A touch panel of 1.4 kg hangs at the upper right of a machine guard, and this housing carries it. The panel needs a cut-out of 376 × 126 mm, reaches 32 mm behind the face, and has a 392 × 142 mm bezel in front. Above lies a slot profile rail and to the right a post, both with their slot 15 mm behind the guard's front, with which the housing's face is flush. Below the rail there is 200 mm of height; a clear pane under the housing has two M5 screws to it, 340 mm apart and 18 mm behind the face. The panel's cable leaves downward through a 26 mm grommet, the back must open for service, and 120 are made a year.

A folded tray suits this: one sheet gives the face and four walls, and the back stays open for a separate cover. I use 1.5 mm DC01, laser-cut and folded, then powder coated. The walls end 3 short of the outer corners, so they fold up without meeting.

The box is 495 wide, 196 high and 95 deep. The height stays under the 200 available. The depth leaves about 60 behind the panel for its plug and the bend of its cable. The 26 hole in the floor is centred 55 behind the face, so its front edge clears the panel's body by 10.

Two 6.6 holes in the top wall and one in the right wall lie 15 behind the face, on the slots of rail and post. Holding two sides keeps the box from swinging when someone presses the screen. In the floor two 7 holes take M5 rivet nuts for the pane, as 1.5 sheet is too thin to tap. Four 4.5 holes near the rear edges hold the cover.

The part in CadQuery (millimetres):

```python
"""Screen box, drawn lying on its back: the face is z = 0, behind it is -z, and +y is up in the machine. So "back" is the top wall and "front" the floor."""

import cadquery as cq

CLEAR = {3: 3.4, 4: 4.5, 5: 5.5, 6: 6.6, 8: 9, 10: 11}
RIVET_HOLE = {4: 6, 5: 7}
SHEET = 1.5
PROFILE = 30
SCREEN_BOX_W, SCREEN_BOX_H, SCREEN_BOX_D = 495, 196, 95
BEZEL_W = 392
BEZEL_H = 142
SCREEN_BOX_SCREW_X, SCREEN_BOX_SIDE_SCREW = 170, -50
SCREEN_CABLE_X, SCREEN_CABLE_Y = 28, 55
CANOPY_SCREW_Y = 18


def fold(plane, half, run, depth, t=SHEET):
    """A sheet folded down at both ends, at an inside radius of one thickness."""
    return (
        cq.Workplane(plane)
        .moveTo(-half, -depth)
        .lineTo(-half, -2 * t)
        .tangentArcPoint((2 * t, 2 * t))
        .lineTo(half - 2 * t, 0)
        .tangentArcPoint((2 * t, -2 * t))
        .lineTo(half, -depth)
        .lineTo(half - t, -depth)
        .lineTo(half - t, -2 * t)
        .tangentArcPoint((-t, t))
        .lineTo(2 * t - half, -t)
        .tangentArcPoint((-t, -t))
        .lineTo(t - half, -depth)
        .close()
        .extrude(run, both=True)
    )


def tray(width, height, depth, t=SHEET):
    """Sheet with its face on z = 0 and its edges folded down to -z, at an inside radius of one thickness."""
    return fold("YZ", height / 2, width / 2 - 2 * t, depth, t).union(
        fold("XZ", width / 2, height / 2 - 2 * t, depth, t)
    )


def drill(plane, origin, points, diameter, depth):
    return cq.Workplane(plane, origin=origin).pushPoints(points).circle(diameter / 2).extrude(depth)


back = (0, SCREEN_BOX_H / 2, 0)
front = (0, -SCREEN_BOX_H / 2, 0)
right = (SCREEN_BOX_W / 2, 0, 0)
screws = (-SCREEN_BOX_SCREW_X, SCREEN_BOX_SCREW_X)

window = cq.Workplane("XY").rect(BEZEL_W - 16, BEZEL_H - 16).extrude(-SHEET)

box = (
    tray(SCREEN_BOX_W, SCREEN_BOX_H, SCREEN_BOX_D)
    .cut(window)
    .cut(drill("XZ", back, [(x, -PROFILE / 2) for x in screws], CLEAR[6], SHEET))
    .cut(drill("YZ", right, [(SCREEN_BOX_SIDE_SCREW, -PROFILE / 2)], CLEAR[6], -SHEET))
    .cut(drill("XZ", back, [(x, 11 - SCREEN_BOX_D) for x in screws], CLEAR[4], SCREEN_BOX_H))
    .cut(drill("XZ", front, [(SCREEN_CABLE_X, -SCREEN_CABLE_Y)], 26, -SHEET))
    .cut(drill("XZ", front, [(x, -CANOPY_SCREW_Y) for x in screws], RIVET_HOLE[5], -SHEET))
)

result = box
```
